Where the lead leaves a micro servo, something must hold it, keep the case edge off the wires and keep pulls away from the solder joints inside.

The lead is a flat ribbon of three wires, each 1.4 mm, lying side by side along the case joint. Call the joint z = 0 and the outer end face of the case y = 0, with y outward. The opening is 5.8 wide and 3 high with R0.8 corners, centred on the joint, half in each shell. The wall is 1 mm thick. Behind it, screw posts leave 7.4 of width, and the nearest pins inside stand at y = -4.

The lead is threaded through before it is soldered. The shells then close on the opening and are screwed together. Expect bending, handling, damp air and some grease. We need 200,000 a year.

Closing the case can do the gripping, so the part has to be soft and slightly too large. I mould it in NBR, which stands grease.

The neck is 3.3 high for a 3 mm opening, and the slot is 1.25 for 1.4 mm wires. Together that squeezes 0.45 mm out of 2.05 mm of rubber, or 22%. The slot is 4.2 wide, just the three wires. How hard a pull it resists must be tested.

The neck is 1.05 long for the 1 mm wall. A flange inside and a shoulder outside each overlap the opening by 0.6 mm all round, so the grommet can't slide either way. The flange is 7.0 wide, inside the 7.4 between the posts, and ends at y = -1.85.

Outside, a nose 2.6 long tapers by 10 degrees and supports the wires where they bend. The mould parts along the length, and a slide forms the wire slot.

The part in build123d (millimetres):

```python
"""Lead grommet. Squeezed on to the lead by the case joint; Y runs outward from the case's end face."""

from build123d import *

WIRE_D = 1.4
NOTCH_W, NOTCH_H, NOTCH_R = 5.8, 3, 0.8
GROMMET_RIM, GROMMET_NECK, GROMMET_FLANGE, GROMMET_NOSE, GROMMET_TAPER = 0.6, 1.05, 0.8, 2.6, 10
GROMMET_SQUEEZE, GROMMET_GRIP = 0.3, 0.15  # neck over its notch, slot under the wires

rim = (NOTCH_W + 2 * GROMMET_RIM, NOTCH_H + 2 * GROMMET_RIM, NOTCH_R + GROMMET_RIM)
outward = Plane((0, 0, 0), x_dir=(1, 0, 0), z_dir=(0, 1, 0))
with BuildPart() as grommet:
    with BuildSketch(outward):
        RectangleRounded(*rim)
    extrude(amount=GROMMET_NOSE, taper=GROMMET_TAPER)
    with BuildSketch(outward):
        RectangleRounded(NOTCH_W, NOTCH_H + GROMMET_SQUEEZE, NOTCH_R)
    extrude(amount=-GROMMET_NECK)
    with BuildSketch(outward.offset(-GROMMET_NECK)):
        RectangleRounded(*rim)
    extrude(amount=-GROMMET_FLANGE)
    with BuildSketch(outward):
        SlotOverall(3 * WIRE_D, WIRE_D - GROMMET_GRIP)
    extrude(amount=GROMMET_NOSE, both=True, mode=Mode.SUBTRACT)

result = grommet.part
```
